- The long member of a robot's upper arm, between shoulder and elbow.
- Datum: the tube's lower end, 106 mm from the shoulder axis.
- At each end an aluminium sleeve, Ø108.9 and 40 mm long, is bonded in. The shoulders of the two sleeves are 428 mm apart.
- Two Ø4 pins per end, 20 mm from the end, at 0° and 270°. They set the joint axes at the two ends parallel.
- A plastic collar with a Ø115.4 opening surrounds the lower end.
- Load: 350 N m of bending at the lower end. With 10 kg hung 1,297 mm from the shoulder axis, this tube may add 0.5 mm of sag there.
- Cables run inside; oil mist and knocks outside.
- Quantity: 500 a year.

Stiffness decides, not strength. At Ø115 x 3.5 mm the section has I = 1.9 million mm⁴. The 10 kg bends it by 98 × 977 × 428 / (69,000 × 1.9 million) = 0.31 mrad, which is 0.3 mm at the load, 977 mm from the tube's middle. Stress at the bored end is only 12 MPa, before the pin holes raise it locally.

A constant section 428 mm long is an extrusion, in 6063-T6. An extruded bore isn't true enough to glue in, so each end is bored from 108 to 109 mm, 41 mm deep. A 3 mm wall would start at 109 mm and leave nothing to clean up.

All four pin holes are reamed in one jig, because their angles carry the alignment from one joint to the other. The outside is painted white.

CAD program (CadQuery, mm):

```python
"""Upper tube."""

import cadquery as cq

UPPER_ARM = 611  # J2 to J3
LARGE_PORT_X, MEDIUM_PORT_X = 84, 64  # joint axis to the port's shoulder
BAND = 10  # width of a black band
PRESS = 0.02  # interference of a dowel; half of it on a ground journal
UPPER_D, UPPER_WALL = 115, 3.5  # wall
FOOT_SLEEVE_Z, HEAD_SLEEVE_Z = 12, 3  # where the upper tube begins on each sleeve
UPPER_LAP = 40
TUBE_SKIM = 1
TUBE_PIN = (4, 8)
UPPER_PIN_ANGLES = (0, 270)

UPPER_TUBE = UPPER_ARM - LARGE_PORT_X - MEDIUM_PORT_X - 2 * BAND - FOOT_SLEEVE_Z - HEAD_SLEEVE_Z


def tube_seat(tube, wall):
    return tube - 2 * wall + TUBE_SKIM


def make_tube(outside, wall, length, lap, angles):
    """Both ends are faced and bored for their sleeves. The four pin holes come from one jig, and so set the two joints' axes parallel."""
    seat, bore = tube_seat(outside, wall), outside - 2 * wall
    tube = (
        cq.Workplane("XY")
        .circle(outside / 2)
        .circle(bore / 2)
        .extrude(length)
        .faces(">Z")
        .workplane(origin=(0, 0, length))
        .hole(seat, lap + 1)
        .faces("<Z")
        .workplane(origin=(0, 0, 0))
        .hole(seat, lap + 1)
        .faces("<Z or >Z")
        .edges(cq.selectors.RadiusNthSelector(0))
        .chamfer(0.5)
    )
    pins = (
        cq.Workplane("YZ")
        .workplane(offset=outside / 2 + 0.1)
        .pushPoints([(0, lap / 2), (0, length - lap / 2)])
        .circle((TUBE_PIN[0] - PRESS) / 2)
        .extrude(-(TUBE_PIN[1] + 1))
    )
    for angle in angles:
        tube = tube.cut(pins.rotate((0, 0, 0), (0, 0, 1), angle))
    return tube


UPPER = (UPPER_D, UPPER_WALL, UPPER_TUBE, UPPER_LAP, UPPER_PIN_ANGLES)

result = make_tube(*UPPER)
```
